A forward-looking stereo camera sits in a sealed box at the root of a robot's arm. The box needs a front frame with its window.

Box face: 124 × 58 mm, round an opening of 106 × 40 mm with 9 mm corners, with an O-ring groove 2 mm wide on a middle line of 110 × 44 mm. M3 threads lie outside it on a rectangle of 116 × 50 mm, five along each long side and two along each short one. The glass is 104 × 40 × 4 mm with 4 mm corners. The camera looks through a field of 90 × 30 mm.

The box holds gas at up to 5 kPa. Water jets hit the front, and the frame should not collect dirt or catch on things. It may stand out by 8 mm at most. We make 20 robots a year.

Only 8 mm of depth is allowed and the front must stay smooth, so the frame is a 6 mm plate of 6061-T6 with countersunk screws. It is milled from both sides.

A pocket 4.5 mm deep at the back takes the glass and its cement. It is 104.2 × 40.2 mm, which leaves 0.1 mm round the glass. The opening is 96 × 32 mm, so it clears the camera's field, and a lip 1.5 mm thick laps the glass by 4 mm. The glass is cemented behind that lip. Gas pressure, 0.005 × 104 × 40 = 21 N, presses it home.

In a pocket only 4 mm deep, 0.2 mm of cement and a glass 0.2 mm too thick would put it 0.4 mm proud of the sealing face. Its corners lap the box's rim by 1.4 mm, so they would hold the frame off the O-ring, or crack. At 4.5 mm the same glass stays 0.1 mm below that face.

Fourteen M3 screws keep the thin frame flat on the O-ring. Their heads end 0.6 mm from the outer edge, so the countersinks must not be cut too deep. The outside follows the box, so that no ledge holds water there. Below the glass, a square edge on the opening would be a shelf 1.5 mm deep, which gathers water and dirt. So the opening's front edge has a chamfer of 1 mm at 45° all round. It leaves 0.5 mm of the lip square, and that small ledge stays.

The part in CadQuery (millimetres):

```python
"""Depth bezel."""

import cadquery as cq

CLEAR = {3: 3.4, 4: 4.5, 5: 5.5, 6: 6.6, 8: 9}
SUNK_HEAD = 2.24  # ISO 10642 head, in diameters
DEPTH_W = 124
DEPTH_H = 58
DEPTH_BEZEL_T = 6


def border(width, length, across, along):
    """A row of screws on each side of a rectangle, with none in the corners."""
    return ([(width * ((k + 0.5) / across - 0.5), y * length / 2) for y in (-1, 1) for k in range(across)]
            + [(x * width / 2, length * ((k + 0.5) / along - 0.5)) for x in (-1, 1) for k in range(along)])


def slab(width, length, radius, height):
    """A rectangle with round corners, from z = 0 up to the height."""
    return (
        cq.Workplane("XY")
        .box(width, length, height, centered=(True, True, False))
        .edges("|Z")
        .fillet(radius)
    )


DEPTH_SCREWS = border(DEPTH_W - 8, DEPTH_H - 8, 5, 2)

bezel = (
    slab(DEPTH_W, DEPTH_H, 1, DEPTH_BEZEL_T)
    .cut(slab(104.2, 40.2, 4, 4.5))  # 0.5 deeper than the glass, for cement and tolerance
    .cut(slab(96, 32, 4, DEPTH_BEZEL_T))
)
bezel = (
    bezel.faces(">Z")
    .edges(cq.selectors.BoxSelector((-49, -17, 5), (49, 17, 7), boundingbox=True))
    .chamfer(1)  # sheds water below the glass
)
bezel = (
    bezel.faces(">Z")
    .workplane(origin=(0, 0, DEPTH_BEZEL_T))
    .pushPoints(DEPTH_SCREWS)
    .cskHole(CLEAR[3], SUNK_HEAD * 3, 90)
)

result = bezel
```
